Four of these posts join the bottom cover of a small quadcopter to its moulded guard, and two circuit boards float between them on silicone grommets. Measured up from the post's lower end, the recess floors in cover and guard are at 0 and 12.5 mm. Both recesses are 0.4 mm deep and 2.4 mm wide. The grommets have a 2.2 mm bore and a 4.2 mm outside, and must be held squeezed from 3 to 2.6 mm, one against the cover and one against the guard. M1.4 screws enter up to 3.6 mm at each end. One post is turned onto a fixed screw with a nut driver. The upper end stands in an arch 6.4 x 6.8 mm wide. A hard landing puts about 14 N through each post, which must not reach the boards. That makes 6,000 a year.

The post has to be a metal stop, so that neither the screws nor a landing can crush the grommets. I turn it from 6061 hexagon bar, 3.5 mm across flats, which gives the nut driver its grip without milling.

Each end has a neck 2.2 mm across and 3.0 mm long: 2.6 mm for the squeezed grommet and 0.4 mm for the recess. The 6.5 mm hexagon between them holds the grommets by its shoulders. Both ends are alike, so one lathe program cuts both and the post cannot go in upside down.

A 1.1 mm hole runs right through and is tapped M1.4 for 4.5 mm from each end, deeper than the screws reach. Around the thread the neck keeps 0.4 mm of wall, or 2.3 mm² of metal. At 14 N that is 6 MPa, far below the alloy's strength. The neck ends have 0.1 mm chamfers to lead into grommet and recess.

The model, in build123d:

```python
"""Standoff. Alike at both ends. Its necks pass through the grommets and seat in guard and cover, so that the screws tighten on metal and landings go past the boards.
The origin is at mid-length, 6.25 mm above the lower end."""

from build123d import *

M14 = 1.4
M14_PITCH = 0.3
GROMMET_H = 3
GROMMET_SQUEEZE = 0.2  # of each lip
GROMMET_ROOM = GROMMET_H - 2 * GROMMET_SQUEEZE
POST_AF, POST_BODY, POST_NECK_D, POST_PILOT, POST_THREAD = 3.5, 6.5, 2.2, 0.4, 4.5
POST_NECK = GROMMET_ROOM + POST_PILOT
POST_L = POST_BODY + 2 * POST_NECK
LEAD_IN = 0.1

with BuildPart() as part:
    Cylinder(POST_NECK_D / 2, POST_L)
    chamfer(part.edges().filter_by(GeomType.CIRCLE), LEAD_IN)
    with BuildSketch():
        RegularPolygon(POST_AF / 2, 6, major_radius=False)
    extrude(amount=POST_BODY / 2, both=True)
    Hole((M14 - M14_PITCH) / 2)
    with Locations((0, 0, -POST_L / 2), (0, 0, POST_L / 2)):
        Hole(M14 / 2, POST_THREAD)

result = part.part
```
